The plastic covers of a pallet truck are 2.8 mm thick and are each held by M6 x 20 screws with 1.6 mm washers. Behind each of six screws the frame needs a fixed point, 900 a year in all. An 8 mm thick, 16 mm wide rubber spacer lies between cover and fixed point. The frame offers a horizontal steel plate whose face is 24 mm from the screw's axis, above it in some places and below it in others. The cover leans, and the fixed point has to lie parallel to it. Someone leaning on the cover may put 500 N on one screw.

What is wanted is a small threaded tab that can stand on a plate or hang from one. A flat piece of S235, 30 mm wide and 6 mm thick, does both: it is laser-cut, tapped M6, and welded by its straight end at whatever lean the cover has.

The thread sits 24 mm from that end. Washer, cover and spacer use 12.4 mm of the 20 mm screw, so 7.6 mm is left and the screw fills the whole 6 mm of thread. The tab runs 10 mm past the hole, and its free corners are rounded to 8 mm. At 30 mm it is wider than the spacer, which therefore lies fully on steel across its width.

With 500 N at 24 mm the bending moment is 12 N m. On 30 x 6 mm that is 67 MPa, low for mild steel. The shape is symmetrical, so there is no left or right version.

CAD program (CadQuery, mm):

```python
"""Cover lug."""

import cadquery as cq

LUG_L = 24
LUG_T = 6

result = (
    cq.Workplane("XY")
    .moveTo(0, (10 - LUG_L) / 2)
    .rect(30, LUG_L + 10)
    .extrude(-LUG_T)
    .edges("|Z")
    .edges(">Y")
    .fillet(8)
    .faces(">Z")
    .workplane(origin=(0, 0, 0))
    .hole(6)
)
```
